In a rebar bender, the bar pushes the backstop back and the spindle forward. This part closes that loop just under the 2.5 mm table. Sizes are in mm from the spindle's axis, x right, y back.
- Load: 5.5 kN each way, 57.5 above the part's upper face.
- The gear unit hangs below on four M14 bolts, on a 112 square. Its spigot, 90 across and 4 high, must be centred here.
- Four M5 screws of a seal cap come down through the table on a 112 circle, along x and y, and reach 6.7 below it. They need a thread.
- On the table stand the guide bar (x -149 to -101, y -40 to 80) and the backstop base (x -132 to -68, y 80 to 235). Both must be tied to this part.
- A belt guard's wall stands at x = 74.
- Dusty site. 800 a year.

The load acts above the plate, so it twists the metal between spindle and backstop. The lever to the plate's middle is 62.5 mm: 5,500 × 62.5 = 344 N m. Across the left pair of bolt holes 188 mm of width remain, and at 10 mm thick the stress is 3 × 344,000 / (188 × 10²) = 55 MPa. A 2.5 mm sheet of that width would see 16 times as much, so the table can't do this job alone.

It is a flat plate of S235, cut by laser. The 90.3 mm bore centres the spigot, and the 15.5 mm bolt holes leave that to it. The cap's M5 threads are tapped here, where the screws find 6.7 mm of depth.

Plug welds in three 26 mm holes tie it through the table to guide bar and base.

The right edge stops at 72 mm, 2 short of the belt guard. The back right corner is cut off, as nothing is fastened there.

The part in build123d (millimetres):

```python
"""Head plate."""

from build123d import *

HEAD_PLATE_T = 10  # it carries the bar's push from the backstop back to the reducer
HEAD_PLATE = [(-155, -76), (72, -76), (72, 76), (-60, 150), (-155, 150)]  # about the spindle
SPINDLE_X, SPINDLE_Y = -192, 10
BASE_X = -292
GUIDE_X = -317
CAP_CIRCLE = 112
TOWER_BOLTS = 112
PILOT_D = 90
PILOT_PLAY = 0.3
PLUG_WELDS, PLUG_WELD_D = [(GUIDE_X, -10), (GUIDE_X, 55), (BASE_X, 130)], (14, 26)  # through table and head plate, under guide bar and backstop base


def outline(points, radius=0):
    """A face with these corners, each rounded by its third number or else by radius."""
    face = Face(Wire.make_polygon([(*p[:2], 0) for p in points]))
    face = face if face.normal_at().Z > 0 else Face(Wire.make_polygon([(*p[:2], 0) for p in reversed(points)]))
    radii = {p[:2]: (*p, radius)[2] for p in points}
    for r in sorted(set(radii.values()) - {0}):
        face = face.fillet_2d(r, [face.vertices().sort_by_distance(p)[0] for p in radii if radii[p] == r])
    return face


with BuildPart() as part:
    extrude(outline(HEAD_PLATE, 12), HEAD_PLATE_T)
    Hole((PILOT_D + PILOT_PLAY) / 2)
    with GridLocations(TOWER_BOLTS, TOWER_BOLTS, 2, 2):
        Hole(15.5 / 2)
    with PolarLocations(CAP_CIRCLE / 2, 4):
        Hole(5 / 2)  # M5
    with Locations(*[(x - SPINDLE_X, y - SPINDLE_Y) for x, y in PLUG_WELDS]):
        Hole(PLUG_WELD_D[1] / 2)

result = part.part
```
